A temperature probe sits in a small glass vial of glycol inside a refrigerator, so that its reading changes as slowly as a bottle's. The vial lies on its side. This cap closes it round the probe.
- Neck: 20-400 finish, 20 mm outside, 14.4 mm bore, thread pitch 3.18 mm over the last 10 mm.
- A silicone disc, 19.5 mm across and 2 mm thick, lies on the neck's lip and grips the probe. It needs squeezing by about 0.4 mm.
- Probe: 6 mm across, on the vial's axis.
- The vial's holder ends 11 mm below the neck's lip; a wall runs 21 mm from the axis.
- Opened by hand, perhaps with wet gloves, to refill.
- Glycol, water and 70% ethanol at 2 to 25 °C.
- 3,000 a year.

Polypropylene resists glycol and ethanol and moulds a clean thread, on a core that unscrews.

The threaded bore is 20 mm across and 10.5 mm deep. At its end it steps in to 15.5 mm, and that ledge presses the disc onto the glass. A 20-400 neck is 20 mm across only over its thread and about 17.5 mm at the lip, so a step of 17.5 mm would bend the disc's rim down past the glass, and the vial, lying on its side, could leak. The 15.5 mm step squeezes a ring of the disc 1 mm wide; in return, the wall beside the hollow is 4.3 mm thick at the ledge, where the wider step would leave 3.3 mm. With the disc squeezed to 1.6 mm, the cap's edge lies 8.9 mm below the lip, 2 mm clear of the holder.

Above the ledge the cap is hollowed for another 6 mm, with sides leaning 8°, so the rounded top does not become a thick lump that sinks as it cools. The top itself is 2.5 mm thick. Its 6.1 mm hole only guides the probe; the disc does the sealing.

Outside, the cap is 24.5 mm across and 19 mm high. Thirty small ribs round the lower 11 mm give wet gloves a grip, and bring it to 25.6 mm, well clear of the wall.

The part in build123d (millimetres):

```python
"""Vial cap. Its open edge is z = 0 and its top faces +z; the neck's lip comes at z = 8.9."""

from build123d import *

Z = Vector(0, 0, 1)
CUT = Mode.SUBTRACT
NECK_D = 20
PROBE_D = 6


def post(d, low, high, places=((0, 0),), taper=0, mode=Mode.ADD):
    """Cylinders along z, d across at the level low and narrowing by the taper toward high."""
    with BuildSketch(Plane.XY.offset(low)) as rounds, Locations(*places):
        Circle(d / 2)
    extrude(rounds.sketch, high - low, taper=taper, mode=mode) if high > low else extrude(rounds.sketch, low - high, dir=-Z, taper=taper, mode=mode)


CAP_DEPTH = 10.5

with BuildPart() as cap:
    post(24.5, 0, 19, taper=1)
    fillet(cap.edges().sort_by(Axis.Z)[-1], 6)
    post(1.4, 0, 11, [p.position for p in PolarLocations(12.1, 30)], taper=1)
    post(NECK_D, 0, CAP_DEPTH, mode=CUT)
    post(15.5, CAP_DEPTH, 16.5, taper=8, mode=CUT)  # leaves a ledge that presses the disc onto the lip, which is 17.5 across
    post(PROBE_D + 0.1, 0, 19, mode=CUT)

result = cap.part
```
